Behind a robot's back is its controller, reached through an opening 140 wide and 200 high, with 16 mm corners, centred 780 mm above the floor. It needs a removable cover, one a year.

Datum: the robot's upright axis and the floor. The back's skin lies about 180 mm behind the axis at 660 height, 169 at 720, 165 at 780 and 167 at 900, and curves sideways on radii of 240 to 370 mm. M4 threads for the cover's screws wait behind the skin on the middle line, at 660 and 900.

Three controls must stay usable with the cover on. They sit on a fixed panel, 150 x 60 mm, centred at 720, whose face is 150 mm behind the axis. They are a button with a 29 mm head in the middle and a toggle and a charging socket 42 mm to either side. The toggle stands 22 mm proud. The cover must come off without unplugging anything. It will be seen and touched daily.

Since the controls stay on their own panel, the cover is only a skin with a hole in it, and no lead ties it down. It lies on the outside of the back, 3 mm thick, and follows its curves. For one such piece a year I sinter it in PA12 and paint it.

It laps the opening by 15 mm at the sides and by 34 above and below. The taller lap takes the two M4 screws, which sit 20 mm beyond the opening's edge.

Round the controls a well, 116 x 52 mm inside with 3 mm walls, runs in from the skin and ends 1 mm short of the panel. It closes off the electronics while hands and plugs reach the switches. The toggle's tip stands about 7 mm proud of the cover beside it, so a finger finds it without reaching into the well.

The part in FreeCAD (millimetres):

```python
"""Rear hatch. A lapped cover over the controller, with an open well round the switches; no lead is tied to it."""

import math
import FreeCAD as App
import Part
from FreeCAD import Vector

sin, cos, tan = (lambda a, f=f: f(math.radians(a)) for f in (math.sin, math.cos, math.tan))
CLEAR = {3: 3.4, 4: 4.5, 5: 5.5, 6: 6.6, 8: 9}  # ISO 273, medium
WALL = 3
RIM_R, RIM_Z, RIM_SLOPE = 330, 25, 45
SKIRT_RUNS = [(0, 42), (420, 11), (170, 34), (205, 41), (0, 270)]  # (radius, degrees) or (0, length), from the rim up
TORSO_ROWS = [
    (558, 227, 196, 112, 221), (598, 215, 185, 107, 200), (645, 206, 176, 105, 183), (695, 202, 171, 104, 172),
    (750, 204, 173, 102, 166), (800, 213, 184, 98, 165), (855, 229, 205, 93, 166), (905, 250, 231, 88, 167),
    (945, 271, 255, 85, 166), (985, 287, 277, 82, 163), (1025, 293, 286, 80, 158), (1070, 283, 276, 77, 147),
    (1100, 262, 256, 73, 134), (1125, 231, 225, 67, 119), (1150, 190, 184, 60, 100), (1175, 145, 139, 52, 79),
]
CREASE_BLEND = 6
HEM_TOP = 520
HEM_CREASE = 60
HEM_GAP = 1.5
RIB_Z = {"chest": 900, "waist": 660}
HATCH_Z, HATCH_OPENING, HATCH_LAP, HATCH_WELL = 780, (140, 200, 16), (15, 34), (116, 52, 12)
SWITCH_PANEL_Y = 150
SWITCH_PANEL_Z = 720


def skirt_point(z, inset=0):
    """Radius of the skirt at height z."""
    at, heading = Vector(RIM_R, RIM_Z, 0), RIM_SLOPE
    left = lambda a: Vector(-sin(a), cos(a), 0)
    for radius, amount in SKIRT_RUNS:
        if radius:
            centre = at + left(heading) * radius
            heading += amount
            at = centre - left(heading) * radius
            if (at + left(heading) * inset).y >= z:
                return centre.x + math.sqrt((radius - inset) ** 2 - (z - centre.y) ** 2)
        else:
            at = at + Vector(cos(heading), sin(heading), 0) * amount
            end = at + left(heading) * inset
            if end.y >= z:
                return end.x + (z - end.y) / tan(heading)
    raise ValueError("height above the skirt")


def torso_row(z):
    """Half width, crease and front depth at height z: round where the hem lies on the skirt, smooth through the rows above."""
    if z <= HEM_TOP:
        r = skirt_point(z, -WALL - HEM_GAP)
        return r, r * sin(HEM_CREASE), r * cos(HEM_CREASE), r
    rows = [(HEM_TOP - 1, *torso_row(HEM_TOP - 1)), (HEM_TOP, *torso_row(HEM_TOP)), *TORSO_ROWS]
    k = min(sum(r[0] <= z for r in rows), len(rows) - 1) - 1
    rate = lambda i, j: (rows[i + 1][j] - rows[i][j]) / (rows[i + 1][0] - rows[i][0])

    def slope(i, j):
        if i == len(rows) - 1:
            return rate(i - 1, j)
        before, after = rows[i][0] - rows[i - 1][0], rows[i + 1][0] - rows[i][0]
        return (rate(i - 1, j) * after + rate(i, j) * before) / (before + after)

    h = rows[k + 1][0] - rows[k][0]
    t = (z - rows[k][0]) / h
    return tuple((1 + 2 * t) * (1 - t) ** 2 * rows[k][j] + t * (1 - t) ** 2 * h * slope(k, j)
                 + t * t * (3 - 2 * t) * rows[k + 1][j] + t * t * (t - 1) * h * slope(k + 1, j) for j in range(1, 5))


def torso_quarter(z):
    """Points and normals from the middle of the front, over the blended crease, to the seam."""
    a, c, d, b = torso_row(z)
    crease = Vector(c, -d, 0)
    # radius of the front panel's arc and of the flank's arc
    big, small = (c * c + (b - d) ** 2) / (2 * (b - d)), (d * d + (a - c) ** 2) / (2 * (a - c))
    front, flank = Vector(0, big - b, 0), Vector(a - small, 0, 0)
    up = Vector(0, 0, 1)
    n = App.Rotation(up, -math.degrees(CREASE_BLEND / big)).multVec((crease - front).normalize())
    m = App.Rotation(up, math.degrees(CREASE_BLEND / small)).multVec((crease - flank).normalize())
    p, q, mean = front + n * big, flank + m * small, (n + m).normalize()
    middle = (p + q) * 0.5 + mean * ((q - p).Length / 2 * math.tan(n.getAngle(m) / 4))
    return [(Vector(0, -b, 0), Vector(0, -1, 0)), (p, n), (middle, mean), (q, m), (Vector(a, 0, 0), Vector(1, 0, 0))]


def torso_section(z, inset):
    """The outline at height z, inset square to the sloping wall."""
    quarter = []
    for k in range(5):
        source = z
        for _ in range(3):
            (point, normal), (above, _n), (below, _n) = (torso_quarter(source + dz)[k] for dz in (0, 1, -1))
            lean = math.atan(normal.dot(below - above) / 2)
            source = z + inset * math.sin(lean)
        quarter.append(torso_quarter(source)[k][0] - normal * (inset * math.cos(lean)))
    side = [*((p.x, p.y) for p in quarter[1:]), *((p.x, -p.y) for p in quarter[-2::-1])]
    ring = [Vector(x, y, z) for x, y in [*side, *((-x, -y) for x, y in side), side[0]]]
    return Part.Wire([Part.Arc(*ring[k:k + 3]).toShape() for k in range(0, len(ring) - 1, 2)])


def torso_body(inset):
    """The torso as a full solid, inset under its skin."""
    return Part.makeLoft([torso_section(z, inset) for z in range(270, 1171, 15)], True, False, False, 8)


def on_back(z):
    """A place on the middle of the back, and the normal out of it."""
    depth = lambda height: torso_row(height)[3]
    return Vector(0, depth(z), z), Vector(0, 1, (depth(z - 1) - depth(z + 1)) / 2).normalize()


HATCH_PLACES = [on_back(z) for z in RIB_Z.values()]


def drill(shape, places, d, depth=30, above=15):
    """Holes along the places' normals."""
    for point, normal in places:
        shape = shape.cut(Part.makeCylinder(d / 2, depth + above, point - normal * depth, normal))
    return shape


def rounded_block(width, height, radius, y, z, depth):
    """A block from y towards the back, centred on height z, with its edges along Y rounded."""
    block = Part.makeBox(width, depth, height, Vector(-width / 2, y, z - height / 2))
    return block.makeFillet(radius, [e for e in block.Edges if e.BoundBox.YLength > depth / 2])


w, h, r = HATCH_OPENING
well = rounded_block(HATCH_WELL[0] + 2 * WALL, HATCH_WELL[1] + 2 * WALL, HATCH_WELL[2] + WALL,
                     SWITCH_PANEL_Y + 1, SWITCH_PANEL_Z, 80)
part = rounded_block(w + 2 * HATCH_LAP[0], h + 2 * HATCH_LAP[1], r + HATCH_LAP[0], SWITCH_PANEL_Y - 25, HATCH_Z, 100)
part = part.common(torso_body(-WALL))
part = part.cut(torso_body(-0.05).cut(well))
part = part.cut(rounded_block(*HATCH_WELL, SWITCH_PANEL_Y, SWITCH_PANEL_Z, 80))
part = drill(part, HATCH_PLACES, CLEAR[4], 5)

result = part
Part.show(result)
```
